Two of these, face to face, form the piston of a 16 mm air cylinder, so 6,000 are needed a year. Measured from the face where they meet, each reaches 7.35 mm to the rod's shoulder or to an M4 nut, which clamps both on a 4 mm spigot with 1.5 kN. Between them they hold a brittle ring magnet, 14 × 9 × 2.5 mm, a split wear band, 16 × 14 × 2.5 mm, and a 4 × 1 mm O-ring that seals the spigot. Each half carries a lip seal, 16 × 12 × 2.5 mm, and on its outer face a 3 mm thick rubbery bumper, whose bore is 8 mm for the first 0.8 mm and 8.8 mm beyond. Pressure is up to 1 MPa, and the bumper passes on blows of 1.2 kN.

The clamp force must bypass the magnet. Each half therefore has an 8.85 mm seat, 1.35 mm long: the seats meet and leave 2.7 mm for the 2.5 mm magnet. They carry the clamp's 1,500 N and up to 1,200 N more from a blow on a bumper: 2,700 N on a ring from 6 to 8.85 mm, 81 N/mm², which 6061-T6 takes easily.

A 45 degree countersink in each joint face makes a vee that presses the O-ring onto the spigot. Next come a 15.4 mm land, a groove 12 mm across and 2.7 mm wide for the lip seal, and a 15 mm rim that lets air reach the lips. The groove is shallow, so solid metal backs most of the bumper.

The outer hub is 8 mm with an 8.8 mm lip, and the bumper snaps over it without glue. The half is turned from bar. One shape serves both ends.

CAD program (CadQuery, mm):

```python
"""Piston half. The halves meet at z = 0: magnet seat, land, seal groove, rim and the hub for the bumper."""

import cadquery as cq

EDGE_BREAK = 0.3
M4 = 4
PISTON_D, PISTON_RIM_D = 15.4, 15  # the land behind the seal, and the rim that lets the air at its lips
PISTON_RIM, PISTON_GROOVE_W, PISTON_LAND = 1, 2.7, 1
PISTON_SEAL_BORE = 12
MAGNET_BORE = 9
MAGNET_L = 2.5
MAGNET_PLAY, MAGNET_END_PLAY = 0.15, 0.2  # the nut clamps the halves, never the magnet
HUB_D, HUB_H, HUB_LIP_D, HUB_LIP = 8, 1.3, 8.8, 0.5  # the bumper snaps over the lip
GLAND_D = 6
HALF_SEAT = MAGNET_L / 2 + MAGNET_END_PLAY / 2  # from the piston's middle to the land
HALF_FACE = HALF_SEAT + PISTON_LAND + PISTON_GROOVE_W + PISTON_RIM
HALF_L = HALF_FACE + HUB_H
SPIGOT_D = M4
SPIGOT_PLAY = 0.05


def half_section(*corners):
    """Half of a round piece's section, as (diameter, z) corners."""
    return cq.Workplane("XZ").polyline([(d / 2, z) for d, z in corners]).close()


seat, bore = MAGNET_BORE - MAGNET_PLAY, SPIGOT_D + SPIGOT_PLAY
groove = HALF_SEAT + PISTON_LAND
half = half_section(
    (bore, (GLAND_D - bore) / 2), (GLAND_D, 0), (seat, 0), (seat, HALF_SEAT),
    (PISTON_D, HALF_SEAT), (PISTON_D, groove), (PISTON_SEAL_BORE, groove), (PISTON_SEAL_BORE, groove + PISTON_GROOVE_W),
    (PISTON_RIM_D, groove + PISTON_GROOVE_W), (PISTON_RIM_D, HALF_FACE), (HUB_D, HALF_FACE), (HUB_D, HALF_L - HUB_LIP),
    (HUB_LIP_D, HALF_L - HUB_LIP), (HUB_LIP_D, HALF_L - EDGE_BREAK), (HUB_LIP_D - 2 * EDGE_BREAK, HALF_L),
    (bore + 2 * EDGE_BREAK, HALF_L), (bore, HALF_L - EDGE_BREAK),  # a lead-in on the mouth of the hole
).revolve(360, (0, 0, 0), (0, 1, 0))

result = half
```
